- Job: closes the underside of a palm-sized servo and holds its circuit board in place.
- Datum: the servo's base, z up, x and y from the middle.
- Above it, a metal case with the outline 41 x 20, R1.2, meets it at z = 5. That case's 38.1 x 17.1 foot reaches down to z = 3.5. Under its long sides, at x = 11, two keys 3 mm long reach on through keyways in the board's edges, down to z = 2.6 at y = ±7.8 to ±8.55. At its +x end is a 6 mm notch with a rubber bush, which this part closes.
- The board, 37.9 x 16.9 x 0.8, has its underside at z = 2.5 and must be pressed up against the foot by its rim alone, with a 0.2 mm sheet between. Board and foot have cut corners, along x + y = 23 less their clearance. Leave 1.2 mm under the board for components.
- Four screws pass up at (±18.2, ±7.7): 2 mm thread, heads 3.5 dia x 1.3 bearing at z = 1.5. Nothing may stand below the base.
- Dry, dusty use with knocks. 3,000 a year.

A shallow tray with a stepped inside is a simple two-plate moulding, here in PA6-GF30. The outside has 1° of draft, narrowing toward the base.

The step does the main job. Down to z = 2.4 the room clears the board by 0.2 mm all round; below that it is about 0.8 mm smaller on each side. The ledge this leaves reaches about 0.6 mm under the board's rim. A plain ledge at z = 2.5 would only touch the board and not press it: the 1.0 mm from there to the foot is just the board and the sheet. A board 10% thin, which is within the usual tolerance, would be loose by 0.08 mm, and one 10% thick would hold the seam open by as much. So the ledge lies 0.1 mm lower and has a pointed crush rib at each cut corner, 2 mm long, 0.3 mm wide and 0.25 mm high. These ribs end at z = 2.65. They press by 0.15 mm on a board of nominal thickness, by 0.07 mm on a thin one, and by 0.23 mm on a thick one, which still clears the ledge by 0.02 mm. The floor is 1.1 mm thick, so components have 1.4 mm.

The screws stand outside the room's cut corners, with about 0.9 mm of plastic between hole and room below the mouth. Their heads sit in corner notches about 4.2 mm square that are open to the outside. This lets the mould form them without thin walls around the heads, which end 0.2 mm above the base. A 0.4 mm chamfer at the mouth leads the metal foot in.

CAD program (FreeCAD, mm):

```python
"""Bottom case."""

import math
import FreeCAD as App
import Part
from FreeCAD import Vector

BODY_L, BODY_W, BODY_R = 41, 20, 1.2
LOWER_SEAM = 5
WALL = 1.35
DRAFT, CORE_DRAFT = 1, 0.5
EDGE_R = 0.3
CASE_SCREW_X, CASE_SCREW_Y, CASE_SCREW_Z = 18.2, 7.7, 1.5
CASE_CLEAR_D = 2.2
CASE_NOTCH_D = 3.9
CASE_SCREWS = [(end * CASE_SCREW_X, side * CASE_SCREW_Y) for end in (1, -1) for side in (1, -1)]
DECK_Z, DECK_T = 21.5, 2
UNDER_DECK_Z = DECK_Z - DECK_T
ROOM_R = 0.8
ROOM_DIAGONAL = 23  # x + y along the rooms' cut corners
LIP_PLAY = 0.1
LIP_T = 0.75
MOTOR_L = 15.8
MOTOR_END_ROOM = 0.2  # between the motor's back and the insulator, so that the board seats on the middle case's foot alone
FOOT_Z = UNDER_DECK_Z - MOTOR_L - MOTOR_END_ROOM
FLOOR_T = 1.1
BOARD_T = 0.8
INSULATOR_T = 0.2
BOARD_Z = FOOT_Z - INSULATOR_T - BOARD_T
LEDGE_Z = BOARD_Z - 0.1  # clear of a board 10% thick
CRUSH_L, CRUSH_W, CRUSH_H = 2, 0.3, 0.25  # the ribs press on a board 10% thin, too
CRUSH_INSET = 0.5  # from the room's wall to the rib's point, under the board's rim
BASE_R, MOUTH_CHAMFER = 0.6, 0.4


def room_corners(inset=0.0):
    """Corners of the eight-sided room, with its sides moved in by the inset."""
    x, y = BODY_L / 2 - WALL - inset, BODY_W / 2 - WALL - inset
    diagonal = ROOM_DIAGONAL - inset * math.sqrt(2)
    half = [(x, x - diagonal), (x, diagonal - x), (diagonal - y, y), (y - diagonal, y)]
    return half + [(-u, -v) for u, v in half]


def rectangle_corners(length, width, inset=0.0, spot=(0, 0)):
    """Corners of a rectangle around the spot, with its sides moved in by the inset."""
    x, y = length / 2 - inset, width / 2 - inset
    return [(spot[0] + u, spot[1] + v) for u, v in ((x, -y), (x, y), (-x, y), (-x, -y))]


def rounded(centres, radius, z):
    """A closed outline at z, with its corners rounded about the centres, which run counterclockwise."""
    points = [Vector(x, y, z) for x, y in centres]
    normals = []
    for a, b in zip(points, points[1:] + points[:1]):
        along = (b - a).normalize()
        normals.append(Vector(along.y, -along.x, 0))
    edges = []
    for i, normal in enumerate(normals):
        j = (i + 1) % len(points)
        start, end = points[i] + normal * radius, points[j] + normal * radius
        middle = points[j] + (normal + normals[j]).normalize() * radius
        edges.append(Part.LineSegment(start, end).toShape())
        edges.append(Part.Arc(end, middle, points[j] + normals[j] * radius).toShape())
    return Part.Wire(edges)


def drafted(centres, radius, z0, z1, angle):
    """A rounded outline drawn from z0 to z1. It narrows on the way by the draft angle, or widens if that is negative."""
    end_radius = radius - abs(z1 - z0) * math.tan(math.radians(angle))
    return Part.makeLoft([rounded(centres, radius, z0), rounded(centres, end_radius, z1)], True, True)


def crush_ribs():
    """A pointed rib on the ledge at each cut corner."""
    (x0, y0), (x1, y1) = room_corners(CRUSH_INSET)[1:3]
    across = Vector(1, 1, 0).normalize()
    along = Vector(1, -1, 0).normalize()
    start = Vector((x0 + x1) / 2, (y0 + y1) / 2, LEDGE_Z) - along * (CRUSH_L / 2)
    a = start - across * (CRUSH_W / 2)
    b = start + across * (CRUSH_W / 2)
    c = start + Vector(0, 0, CRUSH_H)
    rib = Part.Face(Part.makePolygon([a, b, c, a])).extrude(along * CRUSH_L)
    ribs = [rib, rib.mirror(Vector(0, 0, 0), Vector(0, 1, 0))]
    return ribs + [r.mirror(Vector(0, 0, 0), Vector(1, 0, 0)) for r in ribs]


case = drafted(rectangle_corners(BODY_L, BODY_W, BODY_R), BODY_R, LOWER_SEAM, 0, DRAFT)
case = case.makeFillet(BASE_R, [e for e in case.Edges if abs(e.CenterOfMass.z) < 0.01])

# room for the board, and the ledge whose ribs press its rim against the foot of the middle case
case = case.cut(drafted(room_corners(ROOM_R), ROOM_R, LEDGE_Z, LOWER_SEAM, -CORE_DRAFT))
mouth = [
    e for e in case.Edges
    if abs(e.CenterOfMass.z - LOWER_SEAM) < 0.01
    and abs(e.CenterOfMass.x) < (BODY_L - WALL) / 2
    and abs(e.CenterOfMass.y) < (BODY_W - WALL) / 2
]
case = case.makeChamfer(MOUTH_CHAMFER, mouth)
case = case.cut(drafted(room_corners(LIP_PLAY + LIP_T + ROOM_R), ROOM_R, FLOOR_T, LEDGE_Z, -DRAFT))
case = case.makeFillet(EDGE_R, [e for e in case.Edges if abs(e.CenterOfMass.z - FLOOR_T) < 0.01])
case = case.multiFuse(crush_ribs()).removeSplitter()

# open corners for the screw heads, and the screws' holes
hole_r = CASE_CLEAR_D / 2
hole_h = LOWER_SEAM - CASE_SCREW_Z
hole_end_r = hole_r + hole_h * math.tan(math.radians(CORE_DRAFT))
for x, y in CASE_SCREWS:
    spot = (x + math.copysign(CASE_NOTCH_D / 2, x), y + math.copysign(CASE_NOTCH_D / 2, y))
    corners = rectangle_corners(2 * CASE_NOTCH_D, 2 * CASE_NOTCH_D, CASE_NOTCH_D / 2, spot)
    case = case.cut(drafted(corners, CASE_NOTCH_D / 2, CASE_SCREW_Z, 0, -DRAFT))
    case = case.cut(Part.makeCone(hole_r, hole_end_r, hole_h, Vector(x, y, CASE_SCREW_Z)))

result = case.removeSplitter()
Part.show(result)
```
